A spacecraft barrel is welded up from four curved skins, 5 mm thick, with an inside radius of 1245 mm. Behind each lengthwise seam we want a straight member that holds the edges in line during welding and stiffens them afterwards.

Take the front bulkhead's rim as datum. The member starts there and ends at the face of a ring frame 615 mm aft, to which it is welded. It is also welded to the two skins that meet over it.

At launch the barrel carries 147 kN lengthwise. Skins and members share it by their areas. Inside is dry and either pressure-free or at ambient air. Eight a year.

The skins do the carrying here; this piece keeps their seam straight. A stock 30 × 30 × 2 mm square tube of aluminium 6061 does that, sawn to 615 mm with no other work.

Its outer side faces the seam, so each skin edge has about half the tube's width behind it. A closed section also resists twisting from the weld, which an angle would do poorly.

The tube's area is 214 mm², against about 39,200 mm² of skin. Its share of 147 kN is therefore 0.8 kN, or 3.7 MPa. Over 615 mm it would buckle as a free strut only at about 50 kN, so the size comes from backing the seam and not from strength.

CAD program (CadQuery, mm):

```python
"""Front stringer."""

import cadquery as cq

PLATE_T = 12  # frames and floor
BARREL_Z = 2440
SKIRT_Z = 5070
BULKHEAD_Z = 2480
RING_Z = 3095
RING_PITCH = 222
RINGS = 8
RING_ZS = [RING_Z + k * RING_PITCH for k in range(RINGS)]
SEAM_ZS = [BARREL_Z, RING_ZS[0] + 11, RING_ZS[5] + 11, SKIRT_Z]  # the cross seams lie under radiator tubes; four lengthwise seams
TANK_DECK_T = 20  # at launch the full tanks and the engines hang on this deck's rim and on its frame
FRAME_TS = (PLATE_T, TANK_DECK_T, PLATE_T)
DECK_Z, TANK_DECK_Z, BASE_PLATE_Z = (z + PLATE_T / 2 for z in SEAM_ZS[1:])
FRAME_ZS = [z - t for z, t in zip((DECK_Z, TANK_DECK_Z, BASE_PLATE_Z), FRAME_TS)]
STRINGER = (30, 2)


def box_tube(size, wall, length):
    inner = size - 2 * wall
    bore = cq.Workplane("XY").rect(inner, inner).extrude(length).edges("|Z").fillet(wall)
    return cq.Workplane("XY").rect(size, size).extrude(length).edges("|Z").fillet(2 * wall).cut(bore)


BULKHEAD_T = 5
STRINGER_ZS = list(zip([BULKHEAD_Z + BULKHEAD_T, DECK_Z, TANK_DECK_Z], FRAME_ZS))
k = 0

result = box_tube(*STRINGER, STRINGER_ZS[k][1] - STRINGER_ZS[k][0])
```
